- Carries a floating brake caliper on two shoulder screws, at two joints of a manipulator arm. One part must suit both.
- Datum: brake pad axis; x outward from the joint, y along the disc's motion, z up from mid-disc.
- Screws: M12, 18 mm of thread, at x = 63, y = ±33. Their shoulders end at z = 31.
- A brake cylinder 95.5 mm square stands on the pad axis, from z = 32 upward, and moves 1 mm.
- First joint: fixed under a horizontal plate, underside at z = 51, which covers everything inward of x = −52. A round flange, 200 mm in diameter and centred on the joint's axis at x = −182, stands under the plate from z = 21 to 51.
- Second joint: fixed to a plate edge at x = −99.5 and to a wall at y = −90, both from z = 36 upward. A stop peg on the disc passes under the lug's root, with its top at z = 29.
- Load: 4,200 N pinch, friction 0.4 on two faces, gives 3,360 N along y at the first joint; half that at the second.
- 120 a year.

The screws lie outside the brake cylinder and both supports lie inside it, so the lug has to go round. It is a hook: one leg runs past the cylinder's side, and a second crosses in front to both screws. The inner edges stand at 50 mm from the pad axis, about 2 mm clear of the cylinder.

Laser-cut 20 mm S355 plate fills the height from z = 31 to 51, and gives the 18 mm threads full depth. The side leg is 40 mm wide. The friction acts on the pad axis at mid-disc, 52 mm from the edge of the first joint's plate and 41 mm below the lug's mid-plane. At that edge the leg bends under 3,360 N × 52 mm, which over a section modulus of 5,330 mm³ is 33 MPa, and 3,360 N × 41 mm twists it, at a shear of 35 MPa.

The front leg is only 32 mm wide and carries more. Where it leaves the side leg it bends under 3,360 N × 66 mm in the lug's plane and 3,360 N × 41 mm out of it. Over 3,410 and 2,130 mm³ that is 65 MPa each, and with 5 MPa of direct pull 135 MPa in all. S355 of this thickness yields at 345 MPa.

The root ends at x = −99.5 and the back edge at y = −90. The same outline therefore butts against both faces at the second joint and overlaps the plate by 47 mm at the first. The root corner at the back is cut by 8 mm for the weld between plate and wall. The one nearer the cylinder is cut by 18 mm and so clears the first joint's flange by about 7 mm; left square, it would run 3.5 mm into it. At the second joint the stop peg passes 2 mm below the lug, so no weld may stand below the lug's underside. The M12 holes are drilled and tapped after welding, so that the two screws stand parallel.

The model, in build123d:

```python
"""Caliper lug."""

from functools import cache
from build123d import *

BEARING_PLATE = (170, 145, 50)
CALIPER_X = (-48, 78)
CALIPER_W = 96
GUIDE_X = 63
GUIDE_Y = 33
GUIDE_SCREW = (16, 60, 12, 18)  # ISO 7379: shoulder, its length, thread, its length
ELBOW_PAD_R = 172
CALIPER_LUG_T = 20
CALIPER_LUG_W = 40
SIDES = (-1, 1)
GUIDES = [(GUIDE_X, s * GUIDE_Y) for s in SIDES]


def outline(*corners):
    """A flat outline through corners (x, y) or (x, y, radius)."""
    points = [c[:2] for c in corners]
    if sum(a[0] * b[1] - a[1] * b[0] for a, b in zip(points, points[1:] + points[:1])) < 0:
        points.reverse()
    with BuildSketch() as sketch:
        Polygon(*points, align=None)
        for x, y, r in (c for c in corners if len(c) == 3):
            fillet(sketch.vertices().sort_by_distance((x, y, 0))[0], r)
    return sketch.sketch


def holes(d, places, deep=200):
    """Holes along z, deep to each side of their places."""
    with Locations(*places):
        Cylinder(d / 2, 2 * deep, mode=Mode.SUBTRACT)


@cache
def make_caliper_lug():
    """A hook round the brake cylinder, from either joint's support out to the guide screws. Its underside lies on z = 0 here, which is z = 31 from mid-disc."""
    root, inner, outer, tip = BEARING_PLATE[1] / 2 - ELBOW_PAD_R, CALIPER_W / 2 + 2, CALIPER_X[1] + 4, CALIPER_W / 2
    back = -inner - CALIPER_LUG_W
    with BuildPart() as part:
        extrude(outline((root, back + 8), (root + 8, back), (outer, back, 30), (outer, tip, 8), (inner, tip, 8), (inner, -inner, 5), (root + 18, -inner), (root, -inner - 18)), CALIPER_LUG_T)
        holes(GUIDE_SCREW[2], GUIDES)
    return part.part


result = make_caliper_lug()
```
